An angle sensor hangs under the deck of a servo and must be kept pressed upward, so that it can't rock and falsify its reading. Design what holds it there. The origin is the middle of the sensor's underside, Z upward.

- The sensor is 11 mm square. Its three solder lugs hang down 2 mm, at X 4.2, Y 0 and ±2.5.
- A rubber cushion, 5 mm across and 1 mm thick, goes between sensor and retainer, and should be squeezed by 0.2 mm.
- The case offers two flat ledges at Z -0.8, from Y 5.6 to 8.5 on either side, with M1.6 threads at Y ±7. Screw heads are 3 mm across.
- Round wall of the bay: radius 8.55 mm.
- Damp may get in. 2,000 a year.

The ledges already set the squeeze: a flat plate screwed against them lies 0.8 mm under the sensor, and the 1 mm cushion fills that gap with 0.2 mm to spare. So no bends are needed.

I cut the plate by laser from 0.8 mm stainless 304 and tumble it to take off the burrs. It needs no press tool, and no coating against damp.

The outline is a slot shape, 17 mm long and 6 mm wide. The round ends stay just inside the bay's 8.55 mm radius. With a half-width of 3 mm the plate passes the solder lugs by about 1 mm, so it can't short them, and it is still wide enough for the cushion and the screw heads. Two 1.7 mm holes at Y ±7 take the M1.6 screws.

The model, in FreeCAD:

```python
"""Sensor retainer. Origin: the middle of its own underside, which lies 1.6 mm below the sensor's."""

import FreeCAD as App
import Part
from FreeCAD import Vector

M16_CLEAR = 1.7
RETAINER_T, RETAINER_W, RETAINER_L, RETAINER_SCREW_Y = 0.8, 6, 17, 7


def retainer_outline():
    r = RETAINER_W / 2
    end = RETAINER_L / 2
    y = end - r
    return Part.Wire([
        Part.LineSegment(Vector(r, -y, 0), Vector(r, y, 0)).toShape(),
        Part.Arc(Vector(r, y, 0), Vector(0, end, 0), Vector(-r, y, 0)).toShape(),
        Part.LineSegment(Vector(-r, y, 0), Vector(-r, -y, 0)).toShape(),
        Part.Arc(Vector(-r, -y, 0), Vector(0, -end, 0), Vector(r, -y, 0)).toShape(),
    ])


retainer = Part.Face(retainer_outline()).extrude(Vector(0, 0, RETAINER_T))
for y in (-RETAINER_SCREW_Y, RETAINER_SCREW_Y):
    retainer = retainer.cut(Part.makeCylinder(M16_CLEAR / 2, RETAINER_T + 2, Vector(0, y, -1)))

result = retainer
Part.show(result)
```
